In a toy robot's head a 3 mm pin pushes a rotor down 4 mm, and as a spring lifts it again this part must turn the rotor 60° and hold it at three positions; heights are from the soles, on the axis x = y = 0. The rotor is acetal and runs in silicone grease; its three lugs, 1.6 mm thick and 4 high, rest centred at z = 55.5 and are free to meet it at radii of 2.8 to 4.2. Round it turns a drum with a 9.7 bore, whose top lies at z = 70.7 out to a radius of 11 and then rises, and the button above lands on it at z = 77.2 with up to 110 N. The helmet offers two pairs of bosses at x = ±14.4, z = 78.9, 2 mm apart about y = 0, with 3.8 bores in front and 2 mm screws through them, and a 2.3 hole at the rear at y = 13, z = 78; 200,000 a year.

Five jobs meet here: ramps, pin guide, drum bearing, stop and mounting. One acetal moulding does them all, because acetal slides well on ABS and steel. On the rotor's lugs it meets acetal, a pair that squeaks and wears when dry, so the ramps need their silicone grease.

The lower end has three teeth that drop 2.4 mm in 60°, a 33° slope at mean radius. Their back flanks slope too, so a drum turned by hand clicks over. The pin runs in an 18.7 mm guide. Two core pins meet half way, so it is 3.06 mm there and opens to 3.26 mm at the ends. A 9.5 mm journal, 3 mm long, centres the drum, and a 12.4 mm flange takes its thrust.

Three arms cross above the drum. Two end in ears clamped between the bosses, with a spigot in each front bore, and the third has a peg for the rear hole, so it fits one way only. Under 110 N each side arm sees 55 N × 8.2 mm / 11 mm³ = 41 MPa. One slide forms the ears' holes.

The part in build123d (millimetres):

```python
"""Ramp collar. Three arms hold it against a push on the front end of the button, and let it go into the helmet one way only.
Below, the crest is the button and the plunger is the pin."""

import math
from build123d import *

FRONT, REAR = -1, 1
SIDES = (-1, 1)
DRAFT = 0.6
THIN = 1.2  # inner mouldings
PASS_D = 2.2
CROWN_SCREW = (14.4, 78.9)
CREST_BOSS_D = 5.6
CREST_BOSS_Z = 81.2
FACES, STROKE, RAMP_DROP = 3, 4, 2.4
STEP = 360 / FACES
RAMP_R = (2.8, 4.2)
RAMP_LEAD = 13
RAMP_VALLEY = 3.5
RAMP_ROOT = 2.6
LUG_D = 1.6
LUG_HIGH = 4
LUG_Z = 55.5
LUG_RISE = (LUG_HIGH - LUG_D) / 2
ROTOR_Z = (-5, 2.6)
PLUNGER_D = 3
PLUNGER_PLAY = 0.06
GUIDE_Z = (LUG_Z + ROTOR_Z[1] + 0.4, CREST_BOSS_Z - STROKE)  # the plunger's guide in the collar; the crest's boss lands on its top
JOURNAL_D = (9.1, 9.5)
JOURNAL_LONG = 3
COLLAR_HUB_D, COLLAR_ARM, COLLAR_EAR = 12.4, 1.8, (11.9, 2)  # ear: inner edge, thickness
COLLAR_SPIGOT = (3.7, 1.4)  # on the front of each ear: diameter, length
COLLAR_TAIL, TAIL_PEG = (10.8, 12.8, 78), (2.2, 2.5)  # the third arm's post (y, y, z of its peg); the peg's diameter and length
DRUM_R = 25
DRUM_TOP = 75.2
DRUM_GAP = 0.55
DISH_R, DISH_Z = (11, 17), 70.7  # its top is sunk to take the collar's arms
FLANK_R = 66
FLANK_GAP = 0.2
FLANK_REACH = 36


def tan(degrees):
    return math.tan(math.radians(degrees))


def outline(path):
    """The face inside a list of corners and arcs."""
    with BuildSketch() as sketch:
        with BuildLine():
            here = path[0]
            for entry in path[1:]:
                if len(entry) == 4:
                    ThreePointArc(here, entry[:2], entry[2:])
                else:
                    Line(here, entry)
                here = entry[-2:]
            if here != path[0]:
                Line(here, path[0])
        make_face()
    return sketch.sketch.face()


def turned(path, origin=(0, 0, 0), axis=(0, 0, 1), seam=(1, 0, 0)):
    """An outline (radius, height) turned about an axis."""
    with BuildPart() as body:
        with BuildSketch(Plane(origin, x_dir=seam, z_dir=Vector(seam).cross(Vector(axis)))):
            add(outline(path))
        revolve(axis=Axis(origin, axis))
    return body.part


def rod(d, start, end, draft=DRAFT):
    """A round boss or bore, d across at start, that widens by its draft toward end."""
    way, standing = Vector(end) - Vector(start), (Align.CENTER, Align.CENTER, Align.MIN)
    with BuildPart(Plane(start, z_dir=way)) as body:
        if draft:
            Cone(d / 2, d / 2 + way.length * tan(draft), way.length, align=standing)
        else:
            Cylinder(d / 2, way.length, align=standing)
    return body.part


def pin(d, at, y0, y1, draft=DRAFT):
    """A rod along y at (x, z)."""
    return rod(d, (at[0], y0, at[1]), (at[0], y1, at[1]), draft)


def peg(d, z0, z1, at=(0, 0), draft=DRAFT):
    """A rod along z at (x, y)."""
    return rod(d, (*at, z0), (*at, z1), draft)


def block(x, y, z, pull="y", draft=DRAFT, r=0):
    """A box over three spans that widens by its draft from the first end of the pull's span to the second; r rounds it."""
    along, u, v = (y, x, z) if pull == "y" else (z, x, y)
    with BuildPart() as box:
        for place, more in zip(along, (0, abs(along[1] - along[0]) * tan(draft))):
            with BuildSketch(Plane.XZ.offset(-place) if pull == "y" else Plane.XY.offset(place)):
                with Locations((sum(u) / 2, sum(v) / 2)):
                    size = abs(u[1] - u[0]) + 2 * more, abs(v[1] - v[0]) + 2 * more
                    RectangleRounded(*size, r + more) if r else Rectangle(*size)
        loft(ruled=True)
    return box.part


def span(s, values):
    """The values times s: on one side, or, with SIDES, so far to both."""
    return tuple(s * v for v in values)


def ramps(overrun=0):
    """A crown whose teeth point up, about a lug that lies on a ramp at z = 0 on the x axis. A lug that comes down is turned anticlockwise.
    Both flanks slope, so a face that is turned by hand clicks over."""
    fall, (r0, r1) = RAMP_DROP / (STEP / 2), RAMP_R
    under = LUG_D / 2 * math.hypot(1, math.degrees(fall) / r0) + 0.02
    tip, valley = STEP / 2 + RAMP_LEAD, RAMP_VALLEY + overrun
    high, low = tip * fall - under, -valley * fall - under

    def flank(a0, a1, z0, z1):
        steps = [(a0 + (a1 - a0) * k / 6, z0 + (z1 - z0) * k / 6) for k in range(7)]
        return Solid.make_loft([Wire.make_polygon([Vector(r, 0, h).rotate(Axis.Z, a) for r, h in ((r0 - 0.5, -RAMP_ROOT - 1), (r1 + 0.5, -RAMP_ROOT - 1), (r1 + 0.5, z), (r0 - 0.5, z))]) for a, z in steps])

    tooth = flank(-tip, valley, high, low), flank(valley, STEP - tip, low, high)
    return [t.rotate(Axis.Z, STEP * k) for k in range(FACES) for t in tooth]


def dish(above):
    """All that lies under the drum's sunk top, raised so far."""
    return turned([(0, 0), (DRUM_R, 0), (DRUM_R, DRUM_TOP + above), (DISH_R[1] - above / 3, DRUM_TOP + above), (DISH_R[0] - above / 3, DISH_Z + above), (0, DISH_Z + above)], seam=(0, -1, 0))


def flank():
    """Not used in this part; ramps() has its own flank."""
    dish = lambda r: (r, FLANK_GAP - FLANK_R + math.sqrt(FLANK_R ** 2 - r * r))
    return [dish(0), (*dish(FLANK_REACH / 2), *dish(FLANK_REACH)), (0, -FLANK_REACH / 2)]


valley, (foot, top), (x, z), (y0, y1, tail) = LUG_Z + LUG_RISE, GUIDE_Z, CROWN_SCREW, COLLAR_TAIL
r, bore, (d, long), ear = JOURNAL_D[1] / 2, (PLUNGER_D + PLUNGER_PLAY) / 2, COLLAR_SPIGOT, COLLAR_EAR[1] / 2
spigot = lambda d, long, at, way: turned([(0, -0.5), (d / 2, -0.5), (d / 2, long - 0.3), (d / 2 - 0.3, long), (0, long)], at, (0, way, 0))
with BuildPart() as arms:
    add(block(span(COLLAR_EAR[0] + 0.5, SIDES), span(COLLAR_ARM / 2, SIDES), (top, DISH_Z), "z"))
    add(block(span(COLLAR_ARM / 2, SIDES), (0, y0 + 0.5), (top, DISH_Z), "z"))
    add(block(span(TAIL_PEG[0] / 2 + 0.2, SIDES), (y0 + 0.1, y1 - 0.1), (tail + TAIL_PEG[0] / 2 + 0.2, DISH_Z), "z"))
    add(spigot(*TAIL_PEG, (0, y1, tail), REAR))
    for s in SIDES:  # ears, clamped between the crown's bosses
        with BuildSketch(Plane.XZ):
            add(outline([(s * u, v) for u, v in ((COLLAR_EAR[0], DISH_Z), (x + 2.3, DISH_Z), (x + 2.2, z + 0.8), (x + 0.8, z + 1.85), (COLLAR_EAR[0] + 0.1, z + 2.1))[::s]]))
        extrude(amount=ear, both=True)
        add(spigot(d, long, (s * x, -ear, z), FRONT))
        add(pin(PASS_D - 0.1, (s * x, z), -5, 5, 0), mode=Mode.SUBTRACT)
    add(dish(DRUM_GAP), mode=Mode.SUBTRACT)
with BuildPart() as collar:
    add([Pos(0, 0, valley) * t.mirror(Plane.XY) for t in ramps()])
    add(peg(2 * RAMP_R[1] + 2, foot, DISH_Z, draft=0))
    add(peg(2 * RAMP_R[1], valley - RAMP_ROOT, DISH_Z), mode=Mode.INTERSECT)
    land = DISH_Z - JOURNAL_LONG
    add(turned([(0, land - 0.8), (RAMP_R[1], land - 0.8), (r - 0.02, land), (r + 0.02, DISH_Z), (0, DISH_Z)]))  # the drum's upper journal
    add(peg(COLLAR_HUB_D, DISH_Z + THIN, DISH_Z))  # its thrust face
    add(peg(CREST_BOSS_D + 0.4, top, DISH_Z))
    add(arms.part)
    add(peg(2 * RAMP_R[0], foot, valley - RAMP_ROOT - 1), mode=Mode.SUBTRACT)
    add([peg(2 * bore, sum(GUIDE_Z) / 2, z) for z in (foot - 1, top + 1)], mode=Mode.SUBTRACT)
    add(peg(2 * bore, top - 0.5, top + 0.1, draft=45), mode=Mode.SUBTRACT)

result = collar.part
```
